This housing holds a washer's pump inside the tank and keeps dirt out. Datum: the tank's right wall; x to the front from the housing's middle, h up from the tank's underside, z off the wall.

- It enters a rim on the wall, 145 x 223 mm inside, centred at h 136, painted 0.07 mm thick. M4 screws at z 9: front, h 160 and 56; rear, h 215.
- Pump: 65 x 97 x 119 mm, at h 26, z 10 to 75, against the front. Outlet there at h 55.5, z 42.6, mouth 14.6 mm; two screws at h 60, 17 mm either side, also hold a spout pushed with 20 N at h 490.
- Cable gland: x -34, h 213.
- A 120 mm filter cover hangs on M4 screws at x ±52.5, h 71.
- These two screws and the rim's three turn into square M4 weld nuts inside the housing, 7 mm wide and 3.5 mm high.
- Draw 12 L/min with cleaner at h 76, above settled grit. Drain with the tank.
- 20,000 a year.

Pump, cable and filter need one shell that comes off the wall with the pump in it. A deep pan does this without seams: 0.91 mm DC01, drawn twice, pierced, given its five weld nuts and powder-coated.

Outside it is 144 x 222 mm, 0.5 mm a side smaller than the rim. Three raised lands, 0.36 mm high, fill what two coats of paint leave of that gap, so the side screws don't bend the sheet. The depth of 88 mm leaves 15 mm between pump and filter face for the cleaner.

The intake is 56 holes of 7 mm, in seven rows from h 44 to 98. With cleaner at h 76, four rows are covered: 32 x 38.5 = 1,230 mm². At 12 L/min that means 0.16 m/s, a loss of a few millimetres of level. Grit settles below the lowest row.

A 5 mm hole in the underside drains it. But it lies at h 25, below the filter, and left open it lets in 19.6 / 1,230 = 1.6% of the flow or more unfiltered, with bits up to 5 mm. So a plug of open-cell filter foam, 10 mm across and 15 mm long, is pushed into it after coating and bulges 7 mm on both sides; this strains the cleaner and still lets it drain. It fits under the pump, whose feet keep the rest of it 13 mm above the floor, and pulls out from below to be rinsed with the filter. How far the thin side flexes under the spout is to be tested.

CAD program (CadQuery, mm):

```python
"""Pump housing.

The origin is in the middle of the closed face's outside, 91 mm off the wall at h 136.
Here x runs to the rear, y up and z toward the wall, so the front is at -x.
"""

from math import radians, tan
import cadquery as cq

G20 = 0.91
EMBOSS_SLOPE = 30  # slope of the lands' sides, in degrees
M4_HOLE = 4.5
NUT_HOLE = 5
MOUNT_HOLE = 3.9
PAINT = 0.07  # room for the powder coat
TANK_L = 705
WALL_X = TANK_L / 2 - G20
BOX_Z, BOX_W, BOX_H, BOX_D = 736, 144, 222, 88
HOUSING = dict(length=BOX_W, width=BOX_H, corner=20, depth=BOX_D, edge=10, t=G20)
BACK_PLAY, BACK_SCREW_IN, WEEP = 0.5, 6, 5
LAND_W, LAND_H = 16, BACK_PLAY - 2 * PAINT
BACK_SCREW_AT = [(1, 24), (1, -80), (-1, 79)]  # (side, y): two in front, one at the rear within a spanner's reach
BACK_EDGE = 3
FILTER_Y, FILTER_SCREW, FILTER_HOLE, FILTER_GRID = -65, 52.5, 7, (9, 9, 8, 7)
SPOUT_X = 309
PUMP_Z = 646
PORT_Z = 9.5
PORT_MOUTH = 14.6
MOUNT_X = 17
MOUNT_Z = 14


def block(length, width, corner, depth, edge, z=0):
    """A block standing on z, with rounded corners and a rounded bottom edge."""
    return (
        cq.Workplane("XY", origin=(0, 0, z))
        .rect(length, width)
        .extrude(depth)
        .edges("|Z")
        .fillet(corner)
        .faces("<Z")
        .edges()
        .fillet(edge)
    )


def drawn(length, width, corner, depth, edge, t):
    """A drawn pan on z = 0 by its outside sizes."""
    inside = block(length - 2 * t, width - 2 * t, corner - t, depth - t, edge - t, z=t)
    return block(length, width, corner, depth, edge).cut(inside)


def pad(plane, length, width, corner, height):
    """A flat top of these sizes on sloping walls."""
    out = height / tan(radians(EMBOSS_SLOPE))
    foot = cq.Sketch().rect(length + 2 * out, width + 2 * out).vertices().fillet(corner + out)
    top = cq.Sketch().rect(length, width).vertices().fillet(corner)
    return (
        cq.Workplane(plane)
        .placeSketch(foot, top.moved(cq.Location(cq.Vector(0, 0, height))))
        .loft(ruled=True)
    )


def emboss(body, x, y, z, way, length, width, corner, height, t):
    """Raises a pad from a side of the pan, outward along x by way."""
    outer = cq.Plane((x, y, z), (0, 1, 0), (way, 0, 0))
    inner = cq.Plane((x - way * t, y, z), (0, 1, 0), (way, 0, 0))
    return body.union(pad(outer, length, width, corner, height)).cut(pad(inner, length, width, corner, height))


def pins(places, d, depth=8):
    return places.circle(d / 2).extrude(depth / 2, both=True)


MOUTH_X = WALL_X - BACK_EDGE - BOX_D  # the closed face, from the tank's middle; the open mouth is 3 mm off the wall, at the rim's bend
SPOUT_DEPTH = SPOUT_X - MOUTH_X
PUMP_Y = PUMP_Z - BOX_Z

front = cq.Workplane("YZ", origin=(-BOX_W / 2, 0, 0))
floor = cq.Workplane("XY")
HOUSING_HOLES = [
    (front.pushPoints([(PUMP_Y + PORT_Z, SPOUT_DEPTH)]), PORT_MOUTH + 0.9),
    (front.pushPoints([(PUMP_Y + MOUNT_Z, SPOUT_DEPTH + x) for x in (-MOUNT_X, MOUNT_X)]), MOUNT_HOLE),
    (floor.center(0, FILTER_Y).rarray(*FILTER_GRID), FILTER_HOLE),
    (floor.pushPoints([(x, FILTER_Y) for x in (-FILTER_SCREW, FILTER_SCREW)]), M4_HOLE),
    (cq.Workplane("XZ", origin=(-BOX_W / 4, -BOX_H / 2, BOX_D / 2)), WEEP),  # drain, takes a plug of filter foam
]
for way, y in BACK_SCREW_AT:
    nut = cq.Workplane("YZ", origin=(-way * (BOX_W / 2 + LAND_H), y, BOX_D - BACK_SCREW_IN))
    HOUSING_HOLES.append((nut, NUT_HOLE))

housing = drawn(**HOUSING)
for way, y in BACK_SCREW_AT:
    housing = emboss(housing, -way * BOX_W / 2, y, BOX_D, -way, LAND_W, 4 * BACK_SCREW_IN, 3, LAND_H, G20)

# trim the lands at the mouth
housing = housing.cut(
    cq.Workplane("XY", origin=(0, 0, BOX_D)).box(2 * BOX_W, 2 * BOX_H, BOX_D, centered=(True, True, False))
)

for places, d in HOUSING_HOLES:
    housing = housing.cut(pins(places, d))

result = housing
```
